A steel camera mast, 48.3 in diameter, stands on a robot's sloping deck and must come off for repairs. You are designing the base that joins the two.

The tube arrives with its end already cut to the deck's 14 degree slope, and is welded to the middle of your part. Under the deck lies a plate with four M8 threads, at 25 to either side of the tube's centre and 46 ahead of and behind it. Button-head screws, 14 across the head, go in from above with a straight key.

Mast and camera weigh about 6 kg, centred 430 above the deck. Bumps of 5 g make that 300 N, in any direction. The camera's cable leaves through the tube's side, so nothing passes through the base. The deck is wet and outdoors. 50 a year.

The load works out at 300 × 0.43 = 129 N m on the base, from any side. A flat S235 plate answers it: it welds to the steel tube, and the tube's own cut takes up the slope, so the plate needs no wedge or bend. Bare S235 would rust on the wet deck, so foot and tube are painted once welded.

It measures 76 × 118 × 8, with 9 mm clearance holes on the given 50 × 92 pattern and corners rounded to 4. Sideways is the worst case. The two far screws stand 63 from the opposite edge and pull about 129 / 0.063 / 2 = 1.0 kN each. That force acts 22 mm beyond the tube and bends half the width: 1,024 × 22 / (38 × 8² / 6) = 56 MPa.

The screw heads stay some 20 clear of the tube, enough for the key and the weld. There is no central hole, because the cable doesn't need one. Laser cutting gives outline and holes in one operation.

CAD program (CadQuery, mm):

```python
"""Mast foot."""

import cadquery as cq

CLEARANCE = {3: 3.4, 4: 4.5, 5: 5.5, 6: 6.6, 8: 9, 10: 11, 12: 13.5, 16: 18}  # ISO 273, medium, except M16, which is 17.5 there
FOOT_W = 76
FOOT_L = 118
FOOT_T = 8
FOOT_BOLTS = (50, 92)


result = (
    cq.Workplane("XY")
    .box(FOOT_W, FOOT_L, FOOT_T, centered=(True, True, False))
    .edges("|Z")
    .fillet(4)
    .faces(">Z")
    .workplane(origin=(0, 0, FOOT_T))
    .rarray(*FOOT_BOLTS, 2, 2)
    .hole(CLEARANCE[8])
)
```
